This plate closes the cable opening at the rear of a robot's base, and every cable enters through it. Take the centre of the casting's milled pad as datum, x across and y up. The pad is 268 × 228 mm, with M6 threads at x = ±121, y = ±101 and midway along each side. A 1 mm rubber gasket, 24 mm wide, lies between.

The plate carries a cable transit with a 140 × 60 mm opening centred at (6, −14), held by four M6 screws on an 85 × 80 mm rectangle. At (6, −76) it takes an air exhaust valve with an M16x1.5 stud, 16 mm long; a flow switch screws on to the stud's inner end and needs at least 9 mm of it. Inside pressure is at most 500 Pa. Paint mist and solvent outside; fitters handle it. 400 a year.

Pressure hardly loads this plate: 500 Pa on 0.06 m² is 30 N. Its thickness comes from the threads. At 6.35 mm an M6 screw gets a full diameter of thread and the M16x1.5 stud about four turns, and 9.6 mm of the stud is left for the flow switch.

Mild steel holds those threads better than aluminium of that thickness, and costs little. The plate is laser-cut to 266 × 226 mm, just inside the pad, with the 140 × 60 mm window in the same cut. The four transit holes and the exhaust hole are then tapped in a jig.

Eight 6.6 mm holes lie 12 mm from the edge, in the middle of the gasket's width, so that the screws press it evenly. The outer edge gets a 0.5 mm chamfer because hands meet it, and the plate is painted against rust.

The part in FreeCAD (millimetres):

```python
"""Connector plate."""

import FreeCAD as App
import Part
from FreeCAD import Vector

EDGE_BREAK = 0.5  # on cut edges that a hand meets
PLATE_T = 6.35
CLEARANCE = {3: 3.4, 4: 4.5, 5: 5.5, 6: 6.6, 8: 9, 10: 11, 12: 13.5, 16: 17.5, 20: 22}
PANEL_W = 266
PANEL_H = 226
PANEL_EDGE = 12
ENTRY_AT = Vector(6, -14, 0)
ENTRY_W = 170
ENTRY_H = 98
ENTRY_WINDOW = (140, 60)
EXHAUST_THREAD = 16


def corners_of(w, h):
    return [Vector(x * w / 2, y * h / 2, 0) for x in (1, -1) for y in (1, -1)]


PANEL_HOLES = [Vector(x * (PANEL_W / 2 - PANEL_EDGE), y * (PANEL_H / 2 - PANEL_EDGE), 0) for x in (-1, 0, 1) for y in (-1, 0, 1) if x or y]
ENTRY_HOLES = corners_of(ENTRY_W / 2, ENTRY_H - 18)


def rounded_block(w, h, radius, thickness, center=Vector(0, 0, 0)):
    block = Part.makeBox(w, h, thickness, center - Vector(w / 2, h / 2, 0))
    upright = [e for e in block.Edges if abs(e.CenterOfMass.z - center.z - thickness / 2) < 0.01]
    return block.makeFillet(radius, upright)


def drill(piece, places, d, depth):
    return piece.cut([Part.makeCylinder(d / 2, depth, p) for p in places])


def plate(outline, thickness, holes=(), size=6):
    """A flat piece with clearance holes."""
    piece = rounded_block(*outline, thickness)
    return drill(piece, holes, CLEARANCE[size], thickness)


def cover(outline, thickness, holes):
    """A plate whose outer edge is broken."""
    piece = plate(outline, thickness, holes)
    top = max(piece.Faces, key=lambda f: f.CenterOfMass.z)
    return piece.makeChamfer(EDGE_BREAK, top.OuterWire.Edges)


EXHAUST_AT = Vector(6, -76, 0)

panel = cover((PANEL_W, PANEL_H, 10), PLATE_T, PANEL_HOLES)
panel = panel.cut(rounded_block(*ENTRY_WINDOW, 5, PLATE_T, ENTRY_AT))
panel = drill(panel, [ENTRY_AT + p for p in ENTRY_HOLES], 6, PLATE_T)
panel = drill(panel, [EXHAUST_AT], EXHAUST_THREAD, PLATE_T)

result = panel
Part.show(result)
```
